- Sliding member screwed under one half of an extending table top. It steers the half, holds it down and carries a gear rack.
- Datum: the half's inner edge (x = 0, plus toward its outer end), its underside (z = 0) and the fixed guide's side face (y = 0).
- The guide's top is at z = -11. Its side has a T-slot centred at z = -29: a mouth 13 high and 6 deep, then 22 high to a depth of 13.
- The half takes 5 mm screws up to 22 deep, from x = 35 outward. Glides carry its weight.
- Rack: 5 thick, seated at z = -9, x = -556 to 28, y = 2 to 27. Its 4 mm screws are at y = 19, x = -15, -185, -355 and -525.
- A pinion on the guide reaches y = 8, with its underside at z = -9.8.
- The other half passes over everything at x < 0.
- Travel is 525 from closed. A stop in the slot then stands at x = 400.
- Pull: 250 N upward. Indoors; 2,000 a year.

Wood sliding in a wooden slot wants a hard, close-grained timber, so this is beech, sawn, routed and oiled. The body is 50 wide, 38 high and 960 long: 400 forward to meet the stop, and 560 back to carry the whole rack.

A T-tongue along one side fills the slot with 0.6 mm play above and at the sides, but 2 mm below. The glides can then carry the half without the tongue touching bottom.

From x = 35 back, the top is cut down 9 mm. That seats the rack and lets the other half pass over. The pinion hangs 0.8 below this seat, so a relief 10 wide and 3 deep runs under the rack's teeth.

Eight 5 mm screws from below, in two rows from x = 60 to 360, reach 22 into the top. If the inner two took the whole 250 N, each would carry 125 N before prying. The rack's pilots are 24 deep in 29 mm of wood.

CAD program (FreeCAD, mm):

```python
"""Runner. Its top lies on z = 0, and the joint edge of its half on x = 0.

Here y = 0 is the middle of the 50 mm body; the guide's side face, the brief's y = 0, is at y = -25.6.
"""

import FreeCAD as App
import Part
from FreeCAD import Vector

GUIDE_W = 50
GUIDE_H = 36
GUIDE_DROP = 11
SLOT_DEPTH, SLOT_H, MOUTH_DEPTH, MOUTH_H = 13, 22, 6, 13
PLAY, PLAY_BELOW = 0.6, 2  # the T-tongue only steers a half and holds it down; the glides carry it
RUNNER_W, RUNNER_HEAD, RUNNER_TAIL, RUNNER_STEP = 50, 400, 560, 35
RUNNER_SCREW_X, RUNNER_SCREW_Y, RUNNER_SCREW_PITCH = 60, 10, 100  # two rows, 22 deep in the top
TONGUE_H, NECK_H = SLOT_H - PLAY - PLAY_BELOW, MOUTH_H - PLAY - PLAY_BELOW
RUNNER_H = GUIDE_DROP + (GUIDE_H + SLOT_H) / 2 - PLAY_BELOW
RUNNER_Y = GUIDE_W / 2 + PLAY + RUNNER_W / 2
MODULE = 3
TEETH = 20
RACK_DROP, RELIEF_W, RELIEF_H = 9, 10, 3  # the rack runs 2 above the guide and 2 outside it; under its teeth the runner is relieved for the pinion
RACK_SCREW_X, RACK_SCREW_Y, RACK_SCREW_PITCH = -15, 14, 170
PITCH_R = MODULE * TEETH / 2
PILOT, CLEAR, SINK = {4: 2.8, 5: 3.5}, {4: 4.5, 5: 5.5}, {4: 8, 5: 10}
PILOT_DEPTH = 24
RUNNER_PILOTS = [(RUNNER_SCREW_X + k * RUNNER_SCREW_PITCH, side * RUNNER_SCREW_Y) for k in range(4) for side in (-1, 1)]
RACK = Vector(0, PITCH_R - RUNNER_Y, -RACK_DROP)
RACK_PILOTS = [(RACK_SCREW_X - k * RACK_SCREW_PITCH, RACK_SCREW_Y) for k in range(4)]


neck, middle = MOUTH_DEPTH + 2 * PLAY, TONGUE_H / 2 - RUNNER_H
flank = -RUNNER_W / 2
profile = [
    (RUNNER_W / 2, 0),
    (flank, 0),
    (flank, middle + NECK_H / 2),  # T-tongue
    (flank - neck, middle + NECK_H / 2),
    (flank - neck, middle + TONGUE_H / 2),
    (flank - SLOT_DEPTH, middle + TONGUE_H / 2),
    (flank - SLOT_DEPTH, middle - TONGUE_H / 2),
    (flank - neck, middle - TONGUE_H / 2),
    (flank - neck, middle - NECK_H / 2),
    (flank, middle - NECK_H / 2),
    (flank, -RUNNER_H),
    (RUNNER_W / 2, -RUNNER_H),
]
points = [Vector(-RUNNER_TAIL, y, z) for y, z in profile]
runner = Part.Face(Part.makePolygon(points + points[:1])).extrude(Vector(RUNNER_TAIL + RUNNER_HEAD, 0, 0))

# the tail is stepped down for the rack
step = Part.makeBox(
    RUNNER_TAIL + RUNNER_STEP, RUNNER_W, RACK_DROP, Vector(-RUNNER_TAIL, -RUNNER_W / 2, -RACK_DROP)
)
runner = runner.cut(step)

# relief for the pinion's teeth
relief_end = RUNNER_STEP - RELIEF_W
relief_z = -RACK_DROP - RELIEF_H
relief = Part.makeBox(
    relief_end + RUNNER_TAIL, 2 * RELIEF_W, RELIEF_H, Vector(-RUNNER_TAIL, flank - RELIEF_W, relief_z)
).fuse(Part.makeCylinder(RELIEF_W, RELIEF_H, Vector(relief_end, flank, relief_z)))
runner = runner.cut(relief.removeSplitter())

holes = []
for x, y in RUNNER_PILOTS:
    bottom = Vector(x, y, -RUNNER_H)
    holes.append(Part.makeCylinder(CLEAR[5] / 2, RUNNER_H, bottom))
    holes.append(Part.makeCone(SINK[5] / 2, 0, SINK[5] / 2, bottom))  # 90 degree countersink
for x, y in RACK_PILOTS:
    holes.append(Part.makeCylinder(PILOT[4] / 2, PILOT_DEPTH, RACK + Vector(x, y, 0), Vector(0, 0, -1)))
runner = runner.cut(holes)

result = runner.removeSplitter()
Part.show(result)
```
